Please design the support for the cooling fan in our robot's control box. The fan is 60 × 60 × 15 mm and weighs 40 g, with 4.3 mm through holes on a 50 mm square. It stands upright and blows outward through the side wall, so its 57 mm air passage must stay open.

Measure from the top of the box floor and from the plane of the fan's back. The fan's centre is 98 mm above the floor. The floor has two M4 threads, 44 mm apart and centred under the fan, 21 mm inward of the fan's back. The fan is fitted to its support on the bench, and the pair then goes onto the floor from above.

The robot drives over 10 mm sills, so nothing may rattle loose. We build 60 robots a year, one fan in each.

One L of 3 mm mild steel does the job, laser-cut, bent once, tumbled and zinc-plated.

The upright is 66 mm wide, 3 mm more than the fan on each side. It has a 57 mm opening and four M3 threads on the fan's square. Six turns of thread fit in 3 mm of steel, so the fan's screws need no nuts behind the plate. Thread lock on these four and on the two floor screws keeps them tight over the sills. Between opening and threads 5.4 mm of metal remains.

The foot runs inward from the fan, where its two 4.5 mm holes can be reached from above. The holes are 9 mm from the foot's end, clear of the 3 mm bend radius. The whole stand is 131 mm high, just over the fan's top edge.

The model, in OpenSCAD:

```openscad
// Fan stand. z = 0 is the top of the box floor; x runs outward from the foot's free end, and the fan's back lies on x = 30. BOX_Z and FAN_AT are in the robot's own frame.

$fn = 96;
eps = 0.01;

CLEAR_M4 = 4.5;
BOX_Z = 232;
FLOOR_T = 5;
FAN = [60, 15];
FAN_AT = [-92, -160, 335];
FAN_HOLES = 50;

FLOOR_TOP = BOX_Z + FLOOR_T;
BRACKET_T = 3;
MAST_FOOT = 24;
FAN_RISE = FAN_AT[2] - FLOOR_TOP - 2 * BRACKET_T;

width = FAN[0] + 6;
mast = FAN_RISE + FAN[0] / 2 + 3;
radius = BRACKET_T;  // inside of the bend
bend = BRACKET_T + radius;
corner_r = 3;

function arc(r, from, to, steps = $fn / 4) =
    [for (i = [0:steps])
        let (a = from + (to - from) * i / steps)
        [MAST_FOOT + r * cos(a), bend + r * sin(a)]];

// Bent sheet: flats along x with a bend between them.
module strip() {
    rotate([90, 0, 0])
        linear_extrude(width, center = true)
            polygon(concat(
                [[0, 0]],
                arc(bend, -90, 0),
                [[MAST_FOOT + bend, bend + mast], [MAST_FOOT + radius, bend + mast]],
                arc(radius, 0, -90),
                [[0, BRACKET_T]]
            ));
}

// Where the mast begins, on the sheet's underside.
module on_mast() {
    translate([MAST_FOOT + bend, 0, bend])
        rotate([0, -90, 0])
            children();
}

module through() {
    translate([0, 0, -eps])
        linear_extrude(BRACKET_T + 2 * eps)
            children();
}

module hole(along, across, d) {
    translate([along, across]) circle(d = d);
}

// Waste outside the two rounded corners of a free end at x = 0.
module end_corners() {
    for (side = [0, 1])
        mirror([0, side, 0])
            translate([0, -width / 2])
                difference() {
                    translate([-eps, -eps]) square(corner_r + eps);
                    translate([corner_r, corner_r]) circle(corner_r);
                }
}

difference() {
    strip();

    through() {
        end_corners();
        for (side = [-1, 1])
            hole(9, side * 22, CLEAR_M4);
    }

    on_mast() through() {
        translate([mast, 0]) mirror([1, 0, 0]) end_corners();
        for (sx = [-1, 1], sy = [-1, 1])
            hole(FAN_RISE + sx * FAN_HOLES / 2, sy * FAN_HOLES / 2, 3);
        hole(FAN_RISE, 0, FAN[0] - 3);
    }
}
```
